- Carries a cabinet's skirt beside a belt conveyor.
- On one side: the conveyor's side plate, 304 sheet 4 mm thick, with no access from behind once the belt is in.
- On the other: the skirt, 3 mm sheet, whose inner face stands 83 mm out from the side plate. Its upright slots are 9 mm wide, for M8 x 16 bolts put in from outside. Fitters loosen these to set the cabinet's height over 36 mm.
- Each support takes up to 300 N downward at the skirt.
- Damp cleaning, no washdown.
- Seven to a machine: 280 a year.

This is a short cantilever, 83 mm long. Round 304 bar of 20 mm has a section modulus of π·20³/32 = 785 mm³, so 300 N bends its root with 300·83/785 = 32 MPa, and the bar itself bends less than 0.1 mm.

With no way in behind the side plate, the root is welded, and the bar is the plate's own alloy. The free end is tapped M8, 18 mm deep and blind. The 16 mm bolt passes 3 mm of skirt and takes 13 mm of that thread. These 1.6 diameters are enough in 304 for a bolt that is loosened often; its end stays clear of the hole's floor, and the root's section stays solid.

The 20 mm end face bears on both sides of the 9 mm slot. The skirt is therefore held by friction at any height. Bright bar needs no turning on its outside; the lathe faces both ends, so that all supports are equally long and the skirt hangs flat.

CAD program (build123d, mm):

```python
"""Skirt spacer."""

import math
from typing import NamedTuple
from build123d import *

PITCH = {3: 0.5, 4: 0.7, 5: 0.8, 6: 1, 8: 1.25, 10: 1.5, 12: 1.75, 16: 2}
DRILL_POINT = 118
SPACER_D = 20
SPACER_L = 83
X, Y, Z = Vector(1, 0, 0), Vector(0, 1, 0), Vector(0, 0, 1)


class Bore(NamedTuple):
    """A drilled, tapped or reamed hole: its mouth, the way in, its size and its useful depth."""

    at: Vector
    along: Vector
    d: float
    depth: float
    kind: str = "drill"
    blind: bool = False
    pitch: float = 0

    @property
    def drill_d(self):
        return {"drill": self.d, "tap": round(self.d - self.pitch + 0.01, 1), "ream": self.d - 0.2}[self.kind]

    @property
    def drill_depth(self):
        return self.depth + self.blind * {"drill": 0, "tap": 3 * self.pitch, "ream": 1.5}[self.kind]


def drilled(d, depth, along, points, kind="drill", blind=False, pitch=0):
    return [Bore(Vector(p), along, d, depth, kind, blind, pitch) for p in points]


def tapped(m, depth, along, points, blind=False, pitch=None):
    return drilled(m, depth, along, points, "tap", blind, pitch or PITCH[m])


def at(origin, z=Z, x=None):
    """A place: its origin and where its own z and x point."""
    return Location(Plane(origin, x_dir=x or (Y if abs(z.X) > 0.9 else X), z_dir=z))


def tip(d):
    return d / 2 / math.tan(math.radians(DRILL_POINT / 2))


def half_section(profile):
    """The face to revolve about Z from (radius, z) corners; a third number makes the way there an arc of that radius."""
    with BuildSketch(Plane.XZ) as section:
        with BuildLine():
            for a, b in zip(profile, [*profile[1:], profile[0]]):
                RadiusArc(a[:2], b[:2], b[2]) if len(b) > 2 else Line(a[:2], b[:2])
        make_face()
    return section.sketch


def steps(start, *lengths, bore=0):
    """A stepped profile along z from (diameter, end) pairs."""
    corners = [(bore / 2, start)]
    for d, end in lengths:
        corners += [(d / 2, corners[-1][1]), (d / 2, end)]
    return [*corners, (bore / 2, corners[-1][1])]


def drill(bores):
    """Cuts the holes into the part being built; blind ones end in the drill's point."""
    cutters = []
    for b in bores:
        r, pilot = b.d / 2, b.drill_d / 2
        floor = [(pilot, b.depth), (pilot, b.drill_depth)] * (b.blind and b.kind != "drill")
        corners = [(0, 0), (r, 0), (r, b.depth), *floor, (0, b.drill_depth + b.blind * tip(b.drill_d))]
        section = Face(Wire.make_polygon([(u, 0, v) for u, v in corners]))
        cutters.append(Solid.revolve(section, 360, Axis.Z).moved(at(b.at, b.along)))
    if cutters:
        add(cutters, mode=Mode.SUBTRACT)


SPACER_BORES = tapped(8, 18, -Z, [Z * SPACER_L], blind=True)
profile = steps(0, (SPACER_D, SPACER_L))
bores = SPACER_BORES

with BuildPart() as piece:
    revolve(half_section(profile), Axis.Z)
    drill(bores)

result = piece.part
```
